Two 17 kg battery packs, each 148 × 290 mm in plan, stand side by side on this panel under a drone. Positions in mm from the box's centre, x left, y rearward.
- Four supports beneath at (±143, ±140), each 8 × 45, the long way fore and aft. M3 screws come up through them at (±143, ±121) and (±143, ±159), and may not stand above the panel.
- Side walls 1.5 thick, inner faces at x ±165.5, notched 38.2 wide and 3 high at y ±45 and ±125.
- Front wall 1.5 thick, inner face at y −163.5, with the same notches at x 0 and ±91. Rear edge at y 165.
- Corner blocks: M3 screws from below at (±161.5, ±159.5).
- Divider 1.5 thick at x 0, with 12 mm tabs at y ±45 and ±125.
- A 25 × 1.2 strap round each pack, fore and aft at x ±75.
- Hard landing: 1020 N. Air must reach the packs. 100 a year.

This panel carries the packs to four small supports, so it gets strong sheet: 7075, 3 mm thick, laser-cut and anodised. The thickness also gives the M3 support screws six turns of thread in the panel itself, with no nuts under the packs.

Slanted slots let air in and save mass, but they stop at y ±110 and x ±136. The rims left in front and behind, over 50 mm wide, lie on the supports and carry the load there.

Fingers 38 mm wide lock into the walls. Those at the sides end flush, and the front ones stand 3 mm proud. The divider's slots are 2.25 mm wide, the narrowest that I cut in this thickness.

Strap slots of 30 × 3 mm lie at y ±147, just beyond the ends of a 290 mm pack, so that the strap pulls nearly straight down. Their edges are brushed round before anodising to spare the webbing.

The part in FreeCAD (millimetres):

```python
"""Box floor. x and y run from the box's centre, z up from the panel's underside."""

import FreeCAD as App
import Part
from FreeCAD import Vector

CLEAR = {3: 3.4, 4: 4.5, 5: 5.5}  # ISO 273, medium
FLOOR_T = 3
PANEL_T = 1.5
TAB_PLAY = 0.2


def quartered(*points):
    return [(sx * x, sy * y) for x, y in points for sx in ((1, -1) if x else (1,)) for sy in ((1, -1) if y else (1,))]


LEG_Y = 140
BOX_W = 334
BOX_L = 330
FINGER = 38
FINGERS_LONG = (-125, -45, 45, 125)
FINGERS_FRONT = (-91, 0, 91)
FINGER_PROUD = 3
DIVIDER_TAB = 12
STRAP_X = 75
STRAP_Y = 147
STRAP_SLOT = (30, 3)
CUBE_M = 3
CUBE_NEAR = 4
LID_BAND = 22
LID_PITCH = 53
LID_FIRST = -152
LID_CORNER = -188
LID_CROSS = (-58, -5, 48)
FLOOR_FIELD = (16, -110, 136, 110)  # the wide rims left in front and behind carry the packs to the supports
VENT_R = 1.5
SADDLE_X = 143
SADDLE_M = 3
SADDLE_Y = 19


def block(x, y, width, length, thickness):
    """A plate centred on x, y."""
    return Part.makeBox(width, length, thickness, Vector(x - width / 2, y - length / 2, 0))


def strap_slot(x, y, length, width, thickness):
    """A round-ended slot along x, centred on x, y."""
    r = width / 2
    h = length / 2 - r
    outline = Part.Wire([
        Part.LineSegment(Vector(x - h, y - r, 0), Vector(x + h, y - r, 0)).toShape(),
        Part.Arc(Vector(x + h, y - r, 0), Vector(x + h + r, y, 0), Vector(x + h, y + r, 0)).toShape(),
        Part.LineSegment(Vector(x + h, y + r, 0), Vector(x - h, y + r, 0)).toShape(),
        Part.Arc(Vector(x - h, y + r, 0), Vector(x - h - r, y, 0), Vector(x - h, y - r, 0)).toShape(),
    ])
    return Part.Face(outline).extrude(Vector(0, 0, thickness))


def vents(field, bands, rising, thickness):
    """Slots at 45 degrees in a field (x0, y0, x1, y1); a band is the span of y - x, or of y + x, that a slot takes."""
    x0, y0, x1, y1 = field
    room = Part.makeBox(x1 - x0, y1 - y0, thickness, Vector(x0, y0, 0))
    slots = []
    for low, high in bands:
        corners = [(x0, low + rising * x0), (x1, low + rising * x1), (x1, high + rising * x1), (x0, high + rising * x0)]
        outline = Part.makePolygon([Vector(x, y, 0) for x, y in corners + corners[:1]])
        band = Part.Face(outline).extrude(Vector(0, 0, thickness))
        slots += band.common(room).Solids
    return slots


BOX_IN = (BOX_W / 2 - PANEL_T, BOX_L / 2 - PANEL_T)  # half the room inside
DECK_SCREWS = quartered((BOX_IN[0] - CUBE_NEAR, BOX_IN[1] - CUBE_NEAR))


def box_deck(thickness, turn, field, proud=0):
    """The panel: chevron slots, fingers into the front and both sides, and slots for the divider's tabs."""
    chevrons = vents(field, [(LID_FIRST + k * LID_PITCH - LID_BAND / 2, LID_FIRST + k * LID_PITCH + LID_BAND / 2) for k in range(6)], 1, thickness)
    corner = vents(field, [(2 * LID_CORNER, LID_CORNER)], 1, thickness)[0]
    across_corner = []
    for slot in vents(field, [(k - LID_BAND / 2, k + LID_BAND / 2) for k in LID_CROSS], -1, thickness):
        across_corner += slot.common(corner).Solids

    cuts = []
    for slot in chevrons + across_corner:
        upright = [e for e in slot.Edges if e.BoundBox.ZLength > thickness / 2]
        slot = slot.makeFillet(VENT_R, upright)
        for s in (slot, slot.mirror(Vector(0, 0, 0), Vector(1, 0, 0))):
            cuts.append(s.rotated(Vector(0, 0, 0), Vector(0, 0, 1), turn))

    panel = block(0, PANEL_T / 2, 2 * BOX_IN[0], BOX_L - PANEL_T, thickness)
    fingers = [block(x, -BOX_IN[1], FINGER, 2 * (PANEL_T + proud), thickness) for x in FINGERS_FRONT]
    fingers += [block(s * BOX_IN[0], y, 2 * PANEL_T, FINGER, thickness) for y in FINGERS_LONG for s in (1, -1)]
    panel = panel.multiFuse(fingers).removeSplitter()

    cuts += [Part.makeCylinder(CLEAR[CUBE_M] / 2, thickness, Vector(x, y, 0)) for x, y in DECK_SCREWS]
    cuts += [block(0, y, max(PANEL_T + TAB_PLAY, 0.75 * thickness), DIVIDER_TAB + TAB_PLAY, thickness) for y in FINGERS_LONG]
    return panel.cut(cuts)


SADDLE_SCREWS = quartered(*[(SADDLE_X, LEG_Y + s * SADDLE_Y) for s in (1, -1)])

deck = box_deck(FLOOR_T, 180, FLOOR_FIELD, FINGER_PROUD)
holes = [Part.makeCylinder(SADDLE_M / 2, FLOOR_T, Vector(x, y, 0)) for x, y in SADDLE_SCREWS]
holes += [strap_slot(x, y, *STRAP_SLOT, FLOOR_T) for x, y in quartered((STRAP_X, STRAP_Y))]
floor = deck.cut(holes)

result = floor
Part.show(result)
```
